The wheel hub of our drone is open on both faces, and its bearings could creep out or pick up floor dust. Design a cover that closes one face; the same piece must serve on either side of both wheels, so 40 a year.

It lies on a flat wheel plate, 43 mm across at the hub. A bearing sleeve, 20.85 mm in diameter, stands 1 mm proud of the plate. The bearing inside lies flush with the sleeve's end: its outer ring is 19 mm across, its shield 16.8 mm and its fixed inner ring 12.9 mm. A fixed collar or washer of 12.4 mm passes through the middle, while the cover turns with the wheel.

Three M2 threads lie behind the plate on a 14 mm radius. If a bearing ring works loose, the cover must hold it against 20 N.

A flat ring with a shallow pocket does all this, so I rout it from 2 mm phenolic sheet, pocket, holes and outline in one set-up.

The pocket is 21.4 mm across and 1.1 mm deep. It clears the sleeve's end by 0.1 mm, so the disc lies flat on the wheel plate and not on the bearing. A lip 0.9 mm thick remains over the bearing. Spread round the outer ring, 20 N bends it by only about 4 MPa.

The centre hole is 13.8 mm. That leaves 0.7 mm round the fixed 12.4 mm collar, which the disc must not rub, and still covers the outer ring and most of the shield.

The three 2.2 mm holes sit on the 14 mm radius. An outside diameter of 35 mm leaves 2.4 mm of material beyond them, and stays within the plate's hub. The disc has no left or right, so one part serves all four places.

The model, in build123d:

```python
"""Hub disc. Its outer face lies on z = 0."""

import math
from build123d import *

M2_CLEAR = 2.2
PLATE_T = 1
COLUMN_L = 7
HUB_COLUMNS, HUB_COLUMN_R = 3, 14
DISC_D, DISC_T, DISC_BORE = 35, 2, 13.8
HUB_BORE = 21
BEARING_W = 5
WHEEL_W = COLUMN_L + 2 * PLATE_T
LAND_W = 1
HUB_W = 2 * BEARING_W + LAND_W
DISC_RECESS = (HUB_BORE + 0.4, (HUB_W - WHEEL_W) / 2 + 0.1)  # clears the sleeve's end and the bearing
UP = (Align.CENTER, Align.CENTER, Align.MIN)


def polar(r, angle):
    return r * math.cos(math.radians(angle)), r * math.sin(math.radians(angle))


def ring(r, count, start=0):
    return [polar(r, start + 360 * k / count) for k in range(count)]


HUB_HOLES = ring(HUB_COLUMN_R, HUB_COLUMNS)

with BuildPart() as disc:
    Cylinder(DISC_D / 2, DISC_T, align=UP)
    Hole(DISC_BORE / 2)  # covers the bearing's outer ring and shield
    with Locations((0, 0, DISC_T)):
        Hole(DISC_RECESS[0] / 2, DISC_RECESS[1])
    with Locations(*HUB_HOLES):
        Hole(M2_CLEAR / 2)

result = disc.part
```
